Inside the top tube of a lifting column, a bronze nut pushes upward with up to 3,400 N, and this piece passes the push to the tube. Datum: the tube's axis.

The tube's bore has flat walls at x = ±39 and y = ±59, with corners thickened within 8 mm of each wall's end. Its walls have holes for M5 at one height: on +x at y = -38 and -12, on -x at y = -12, and on -y at x = -14 and 20. The bore varies by a few tenths.

The nut's axis is (6, -25). Its body is 41.9 mm in diameter, its 60 mm flange, cut flat at y = -1 to pass the motor, bears from below, and it has four M4 holes on a 52 mm circle, at 45 degrees. A motor fills the space beyond y = 0.7.

A switch bracket stands on top, with M4 screws at (-22.2, -26.6) and (-22.2, -14.6). A 2 mm strip slides past at x = -31 to -29, y = -50 to -35; keep it from drifting toward -x. 200 a year.

The motor blocks one side, so the plate is held by three walls. Five M5 screws share 3,400 N: 680 N each on average, but unevenly, as the nut's axis lies 11 mm nearer the motor than their centre. With the plate taken as rigid, the -x screw bears the most, about 1,150 N, or 81 MPa in shear, which is still low for a steel screw.

The screws enter the plate's edge, and that sets its thickness. At 12 mm, 3.5 mm of steel remains above and below each thread. It is S235, laser cut, drilled, tapped, tumbled and zinc plated.

The outline is 77.5 x 58 mm, with 13 mm chamfers past the tube's thick corners. It bears on the +x and -y walls and is 0.5 mm short of the -x wall, where a shim ring takes up the tube's variation.

The nut's hole is 42.3 mm. Only 2.9 mm would remain between it and the motor side, so it is opened there by 21 mm. A 10 mm slot lets the strip through, and its outer wall stands 0.3 mm off the strip as a guide.

The part in FreeCAD (millimetres):

```python
"""Nut plate. Lies in the inner tube beside the motor, screwed to three walls."""

import FreeCAD as App
import Part
from FreeCAD import Vector

SIDES = (-1, 1)


def corners(x, y):
    return [(i * x, j * y) for i in SIDES for j in SIDES]


def circle_of_four(d, centre=(0, 0)):
    return [(centre[0] + x, centre[1] + y) for x, y in corners(d / 8**0.5, d / 8**0.5)]


INNER = (90, 130)
INNER_WALL = 6
PORT_END = 14
SPINDLE = (6, -25)
SHROUD_D = 45
SHROUD_WALL = 1.5
NUT_D = SHROUD_D - 2 * SHROUD_WALL - 0.1
NUT_FLAT = 24
NUT_PCD = 52
NUT_PLATE_T, NUT_PLATE_SCREWS = 12, [(0, -38), (0, -12), (180, 12), (270, -14), (270, 20)]
PLATE_PLAY, SHIMMED_FACES = 0.5, (90, 180)  # the plate bears on the +x and -y walls; at the -x wall a shim ring is picked to fill the gap
THIN_T = 2
STRIP_X = -30
STRIP_Y = -35
GUIDE_PLAY = 0.3
SWITCH_T = 6.4
SWITCH_REACH = 14.4
SWITCH_Y = STRIP_Y + SWITCH_REACH
BRACKET_X = STRIP_X - SWITCH_T / 2 + THIN_T
FOOT_HOLE = 9
BRACKET_HOLES = [(BRACKET_X + FOOT_HOLE, SWITCH_Y + s * 6) for s in SIDES]
EDGE_TAP = 8


def edge_hole(turn, along):
    """The tapped hole where a screw through the tube's wall enters the plate."""
    reach = INNER[turn // 90 % 2] / 2 - INNER_WALL - PLATE_PLAY * (turn in SHIMMED_FACES)
    hole = Part.makeCylinder(2.5, EDGE_TAP, Vector(reach, along, NUT_PLATE_T / 2), Vector(-1, 0, 0))
    hole.rotate(Vector(0, 0, 0), Vector(0, 0, 1), turn)
    return hole


x, y = [side / 2 - INNER_WALL for side in INNER]
left, top = PLATE_PLAY - x, SPINDLE[1] + NUT_FLAT
chamfer = PORT_END - 1
outline = [
    Vector(left + chamfer, -y, 0),
    Vector(x - chamfer, -y, 0),
    Vector(x, chamfer - y, 0),
    Vector(x, top, 0),
    Vector(left, top, 0),
    Vector(left, chamfer - y, 0),
]
plate = Part.Face(Part.makePolygon(outline + outline[:1])).extrude(Vector(0, 0, NUT_PLATE_T))

# its outer wall keeps the strip from drifting toward -x
notch = Part.makeBox(10, y, NUT_PLATE_T, Vector(STRIP_X - THIN_T / 2 - GUIDE_PLAY, STRIP_Y + 2.5 - y, 0))
notch = notch.makeFillet(2, [e for e in notch.Edges if e.BoundBox.ZLength > NUT_PLATE_T / 2])

nut = Part.makeCylinder(NUT_D / 2 + 0.2, NUT_PLATE_T, Vector(*SPINDLE, 0)).fuse(
    Part.makeBox(NUT_D / 2, NUT_D, NUT_PLATE_T, Vector(SPINDLE[0] - NUT_D / 4, SPINDLE[1], 0))
)
plate = plate.cut(notch).cut(nut)

for px, py in circle_of_four(NUT_PCD, SPINDLE) + BRACKET_HOLES:
    plate = plate.cut(Part.makeCylinder(2, NUT_PLATE_T, Vector(px, py, 0)))

for turn, along in NUT_PLATE_SCREWS:
    plate = plate.cut(edge_hole(turn, along))

result = plate.removeSplitter()
Part.show(result)
```
